This is the cranked one of two rollers that cut dough into 2 mm noodles in a pasta machine. Datum: midway between the side plates, x to the right, in mm.

Its bushes have bores of 14, from -92.5 to -89, and 7, from 89 to 92.5. A gear 8 wide, with a 7 bore and a flat 2.65 from its axis, starts at 92.75 and is kept by a size 5 E-clip. The mating roller lies 16 away. It is 17 across, its grooves go down to a diameter of 12, and its lands are 1.9 wide, centred at -85, -81 and so on to 87. Comb fingers 1.7 wide reach to 6.15 from your axis at those same places.

On the left an 8 mm crank rod plugs in until its tip meets x = -90.5. It has a cross pin, 3 thick and 14 long, 10 from the tip. The cover's outer face is at -105.5, with a 16 hole. Torque is 5 N m. Food contact; 50,000 a year.

Square edges do the cutting, so the order of work matters: the bar is turned and knurled, and the grooves are plunged afterwards, which leaves their edges clean. Dough needs no hardened edge, and 420 stainless bar as sold, tempered, is hard enough.

There are 44 lands, 17 mm across and 1.9 mm wide, at 4 mm pitch. They enter the mate's grooves by 1 mm and pass its lands with 0.1 mm at each side. The 12 mm core leaves 0.15 mm under the comb fingers; 5 N m twists it with only 15 MPa. The leftmost land runs on to the end of the roller, so no half groove collects dough there.

The left journal is 13.9 mm, thick enough for an 8.2 mm socket, 14 mm deep, with two 3.5 mm slots for the cross pin. It ends 1 mm inside the cover's face. The right one is 6.9 mm, with a flat for the gear and a groove for the clip.

The model, in FreeCAD:

```python
"""Narrow driving cutter, built along Z, which is the machine's x; z = 0 lies midway between the side plates."""

import FreeCAD as App
import Part
from FreeCAD import Vector

WIDTH = 180
FLANGE_T = 1
BUSH_L = 3.5
BUSH_PLAY = 0.1
FLOAT = 0.25
LARGE_BUSH = (14, 17)
SMALL_BUSH = (7, 10)
LARGE_JOURNAL, SMALL_JOURNAL = LARGE_BUSH[0] - BUSH_PLAY, SMALL_BUSH[0] - BUSH_PLAY
ROLL_END = WIDTH / 2 - FLANGE_T - FLOAT
STUB_X, CHAMFER = -WIDTH / 2 - 4, 0.5  # the left end of a plain journal
CUTTER_GEAR_WIDTH = 8
GEAR_FLAT = 2.6
GEAR_X = WIDTH / 2 - FLANGE_T + BUSH_L + FLOAT
CUTTER_END = GEAR_X + CUTTER_GEAR_WIDTH + 2
E_CLIP_X = GEAR_X + CUTTER_GEAR_WIDTH + 0.1
E_CLIP_GROOVE = (5, 0.75)
CUTTER_D = 17
CUTTER_ROOT = 12
CUT_W = 176
SHEAR_PLAY = 0.05
NARROW_CUT = 2
SOCKET_X = -104.5
SOCKET_D = 8.2
SOCKET_L = 14
KEY_SLOT_W = 3.5
KEY_SLOT_L = 6


def lanes(cut, first):
    """The middle of every second noodle, beginning with the first (0) or the second (1) from the left."""
    return [(k + 0.5) * cut - CUT_W / 2 for k in range(first, round(CUT_W / cut), 2)]


def turned(points):
    """The solid that a half section of (radius, z) points sweeps around Z."""
    outline = Part.makePolygon([Vector(r, 0, z) for r, z in points + points[:1]])
    return Part.Face(outline).revolve(Vector(0, 0, 0), Vector(0, 0, 1), 360)


def key_slots(end):
    """What a saw cut across the end of a shaft takes out."""
    return Part.makeBox(
        KEY_SLOT_W, CUTTER_D, KEY_SLOT_L, Vector(-KEY_SLOT_W / 2, -CUTTER_D / 2, end)
    )


def socket():
    """What the crank's socket takes out of a journal: a bore and two key slots."""
    bore = turned([
        (0, SOCKET_X),
        (SOCKET_D / 2 + CHAMFER, SOCKET_X),
        (SOCKET_D / 2, SOCKET_X + CHAMFER),
        (SOCKET_D / 2, SOCKET_X + SOCKET_L),
        (0, SOCKET_X + SOCKET_L),
    ])
    return bore.fuse(key_slots(SOCKET_X))


def journal(diameter, end, way):
    """The half section of a chamfered shaft end; way 1 is the right-hand end."""
    return [(diameter / 2, end - way * CHAMFER), (diameter / 2 - CHAMFER, end), (0, end)][::way]


cut = NARROW_CUT
driving = True

diameter, end = (LARGE_JOURNAL, SOCKET_X) if driving else (SMALL_JOURNAL, STUB_X)
lands, (groove_d, groove_w) = lanes(cut, 0 if driving else 1), E_CLIP_GROOVE

roller = turned([
    *journal(diameter, end, -1),
    (diameter / 2, -ROLL_END),
    (CUTTER_ROOT / 2, -ROLL_END),
    (CUTTER_ROOT / 2, ROLL_END),
    (SMALL_JOURNAL / 2, ROLL_END),
    # for the clip that keeps the gear
    (SMALL_JOURNAL / 2, E_CLIP_X),
    (groove_d / 2, E_CLIP_X),
    (groove_d / 2, E_CLIP_X + groove_w),
    (SMALL_JOURNAL / 2, E_CLIP_X + groove_w),
    *journal(SMALL_JOURNAL, CUTTER_END, 1),
])

spans = [[z - cut / 2 + SHEAR_PLAY, z + cut / 2 - SHEAR_PLAY] for z in lands]
# the outermost disc reaches the end of the roll
if driving:
    spans[0][0] = -ROLL_END
else:
    spans[-1][1] = ROLL_END
discs = [
    Part.makeCylinder(CUTTER_D / 2, top - bottom, Vector(0, 0, bottom))
    for bottom, top in spans
]
roller = roller.multiFuse(discs)

# the flat that drives the gear
flat = Part.makeBox(
    CUTTER_D, CUTTER_D, CUTTER_END - GEAR_X, Vector(GEAR_FLAT, -CUTTER_D / 2, GEAR_X)
)
roller = roller.cut(flat)
if driving:
    roller = roller.cut(socket())

result = roller.removeSplitter()
Part.show(result)
```
